The end wall of a table cabinet closes the box between the two long walls and stands directly on the outer panel of a leg.

Datum: middle of the lower edge, inner face.
- Long walls: inner faces 497 mm apart. Each has an upright groove 6 mm deep and 6.4 mm wide, which starts at this wall's inner face and runs the full height.
- The long walls' ends reach 15 mm outward from the datum face, and this wall finishes flush with them.
- Floor: flush with the lower edge, with a tongue from 6 to 12 mm up that reaches 5.6 mm in.
- Top rail: lies on the upper edge, 107 mm up, and must be located on it.

A player leaning on the end puts 500 N down through about 100 mm of its length. The outside is in view, in heated rooms. Quantity: 10,000 a year.

Flush outside and 15 mm from face to face settles the thickness: 15 mm MDF, sawn, routed and painted black.

Strength is no issue, since the wall stands on the leg. Even 500 N over 100 mm of the 9 mm left behind the floor groove is only 0.56 MPa.

The joints decide the shape. Each end is cut back from the outside to leave a tongue 6 mm thick on the inner side, 5.6 mm long, so it stops 0.4 mm short of the groove's bottom and the shoulders close tight where they show. That makes the piece 508.2 mm long.

The floor groove, 6.4 mm wide and 6 mm deep, runs straight through from end to end, tongues included, so the router needs no stopped cut. Two 6 mm dowel holes, 20 mm deep and 190 mm either side of the middle, locate the rail.

The part in OpenSCAD (millimetres):

```openscad
// Short apron: the cabinet's end wall, lying on its inner face.
//
// The origin is the brief's datum; y runs up the wall and z outward.

$fn = 96;

WIDTH = 533;
OVERHANG = 3;
DOWEL_D = 6;
DOWEL_IN_APRON = 20;
SHORT_DOWELS = [-190, 190];
BODY_W = WIDTH - 2 * OVERHANG;
APRON_H = 107;
APRON_T = 15;
INNER_W = BODY_W - 2 * APRON_T;
TONGUE = 6;  // tongues, grooves and their play
FIT = 0.4;
FLOOR_T = 12;
GROOVE_W = TONGUE + FIT;
TONGUED_W = INNER_W + 2 * (TONGUE - FIT);
FLOOR_LIP = FLOOR_T - TONGUE;
EPS = 0.01;

module apron() {
    translate([-INNER_W / 2, 0, 0])
        cube([INNER_W, APRON_H, APRON_T]);
}

module tongues() {
    translate([-TONGUED_W / 2, 0, 0])
        cube([TONGUED_W, APRON_H, TONGUE]);
}

module groove(depth) {
    translate([-TONGUED_W / 2 - EPS, FLOOR_LIP, -EPS])
        cube([TONGUED_W + 2 * EPS, GROOVE_W, depth + EPS]);
}

module dowel_holes() {
    for (x = SHORT_DOWELS)
        translate([x, APRON_H + EPS, APRON_T / 2])
            rotate([90, 0, 0])
                cylinder(d = DOWEL_D, h = DOWEL_IN_APRON + EPS);
}

difference() {
    union() {
        difference() {
            apron();
            groove(TONGUE);
        }
        // the groove runs right through the tongues
        difference() {
            tongues();
            groove(TONGUE + EPS);
        }
    }
    dowel_holes();
}
```
